- Ten a year, two for each launch platform.
- This member forms one side of the front half of a low, wheeled carriage and carries two wheel axles.
- Datum: the aft face of the front cross member, at mid-height. The next cross member's face is 575 mm aft. Both are steel, 40 mm high.
- The axles sit in round steel bosses of 22 mm, square to the side, 50 and 495 mm from the datum and 1 mm below mid-height.
- The wheels' inner faces run 13 mm outboard of this member's outer face.
- Load: up to 1,100 N, up or down, on one wheel. It acts 35 mm outboard of the outer face.
- A push rod's foot plate lies on the top, 50 to 170 mm from the datum, and brings up to 830 N.
- Sea water must not get inside the frame.

The wheel hangs outside the member, so each load twists it as well as bending it. That calls for a closed section. I take 40 × 40 × 2 mm steel tube, level with the cross members, sawn square to 575 mm and welded between them.

Two 22.25 mm holes go through both side walls for the axle bosses. They lie close to mid-height, where they cost little: the section modulus falls from about 3,470 to 3,280 mm³. With 1,100 N on the rear axle the bending moment there is 1,100 × 495 × 80/575 = 76 N m, and the push rod adds 830 × 110 × 80/575 = 13. Together they make 27 MPa. The twist of 60 N m adds a shear of 10 MPa. The holes are drilled in a jig before welding, because their spacing sets how the wheels line up. Welding round the bosses closes the tube.

The part in build123d (millimetres):

```python
"""Fore side tube."""

from collections import namedtuple
from functools import cache
from math import radians, tan
from build123d import *

X = Vector(1, 0, 0)
Y = Vector(0, 1, 0)
LOW = (Align.CENTER, Align.CENTER, Align.MIN)
Stock = namedtuple("Stock", "type w h wall r", defaults=(0, 0))
TUBE = 40
HALF = TUBE / 2
CHANNEL = Stock("channel", 100, 50, 5)
LOWER_TIE = Stock("rect", 40, 5)
STEEL_TUBE = Stock("box", TUBE, TUBE, 2, 4)
SLOT_W, SLOT_LIP, SLOT_ROOM, SLOT_SHOULDER, SLOT_DEPTH, SLOT_FLOOR = 8.2, 4.3, 20, 8.2, 12.2, 12
PROFILE_CORE, PROFILE_VOID, PROFILE_VOID_R, PROFILE_VOID_AT = 6.8, 6.8, 2, 15
PITCH = {3: 0.5, 4: 0.7, 5: 0.8, 6: 1, 8: 1.25, 10: 1.5, 12: 1.75, 16: 2, 17: 1, 22: 1.5, 23: 1}
TIE_T = LOWER_TIE.h
CAR_Z = TIE_T + CHANNEL.w / 2
CAR_XS = (220, 835, 1450)
BAY = CAR_XS[1] - CAR_XS[0] - TUBE
WHEEL_D = 88
WHEEL_Z = TIE_T + CHANNEL.wall + WHEEL_D / 2
WHEEL_XS = ((290, 735), (1150, 1370))
AXLE_BOSS = Stock("round", 22, 22)
Bore = namedtuple("Bore", "at along d depth tap sink ream flat", defaults=(0, 0, False, False))


def tap_drill(m):
    return round(m - PITCH[m] + 0.001, 1)


def drilled_depth(bore):
    return bore.depth + 2 * PITCH[bore.tap] if bore.tap else bore.depth


def drill(bores):
    """Drills, taps and countersinks the piece in hand; each hole but a flat one ends in the drill's point."""
    for bore in bores:
        core, deep = tap_drill(bore.tap) if bore.tap else bore.d, drilled_depth(bore)
        with Locations(Plane(bore.at, z_dir=bore.along)):
            Cylinder(bore.d / 2, bore.depth, align=LOW, mode=Mode.SUBTRACT)
            if bore.tap:
                Cylinder(core / 2, deep, align=LOW, mode=Mode.SUBTRACT)
            if not bore.flat:
                with Locations((0, 0, deep)):
                    Cone(core / 2, 0, 0.3 * core, align=LOW, mode=Mode.SUBTRACT)
            if bore.sink:
                Cone(bore.sink / 2, 0, bore.sink / 2, align=LOW, mode=Mode.SUBTRACT)


@cache
def section(stock):
    with BuildSketch() as cut:
        if stock.type == "rect":
            Rectangle(stock.w, stock.h)
        elif stock.type == "box":
            RectangleRounded(stock.w, stock.h, stock.r)
            RectangleRounded(stock.w - 2 * stock.wall, stock.h - 2 * stock.wall, stock.r - stock.wall, mode=Mode.SUBTRACT)
        elif stock.type == "channel":
            Rectangle(stock.w, stock.h, align=(Align.CENTER, Align.MIN))
            with Locations((0, stock.wall)):
                Rectangle(stock.w - 2 * stock.wall, stock.h, align=(Align.CENTER, Align.MIN), mode=Mode.SUBTRACT)
        elif stock.type == "profile":
            RectangleRounded(stock.w, stock.h, stock.r)
            Circle(PROFILE_CORE / 2, mode=Mode.SUBTRACT)
            with GridLocations(2 * PROFILE_VOID_AT, 2 * PROFILE_VOID_AT, 2, 2):
                RectangleRounded(PROFILE_VOID, PROFILE_VOID, PROFILE_VOID_R, mode=Mode.SUBTRACT)
            flank = [(0, SLOT_W), (SLOT_LIP, SLOT_W), (SLOT_LIP, SLOT_ROOM), (SLOT_SHOULDER, SLOT_ROOM), (SLOT_DEPTH, SLOT_FLOOR)]
            with PolarLocations(HALF, 4):
                Polygon(*[(-d, w / 2) for d, w in flank], *[(-d, -w / 2) for d, w in flank[::-1]], align=None, mode=Mode.SUBTRACT)
        else:
            Circle(stock.w / 2)
            if stock.wall:
                Circle(stock.w / 2 - stock.wall, mode=Mode.SUBTRACT)
    return cut.sketch


def bar(stock, length, start=(0, 0), end=(0, 0)):
    """A sawn length along x from 0; start and end are each a mitre (over y) and a bevel (over z)."""
    spare = stock.w if any(start + end) else 0
    extrude(Plane.YZ.offset(-spare) * section(stock), length + 2 * spare, dir=X)
    if spare:
        for x, (mitre, bevel), keep in ((0, start, Keep.TOP), (length, end, Keep.BOTTOM)):
            split(bisect_by=Plane((x, 0, 0), z_dir=(1, -tan(radians(mitre)), -tan(radians(bevel)))), keep=keep)


FORE_SIDE_BORES, AFT_SIDE_BORES = [[Bore((x - x0 - HALF, -HALF, WHEEL_Z - CAR_Z), Y, AXLE_BOSS.w + 0.25, TUBE + 2) for x in xs] for x0, xs in zip(CAR_XS, WHEEL_XS)]

with BuildPart() as tube:
    bar(STEEL_TUBE, BAY)
    drill(FORE_SIDE_BORES)

result = tube.part
```
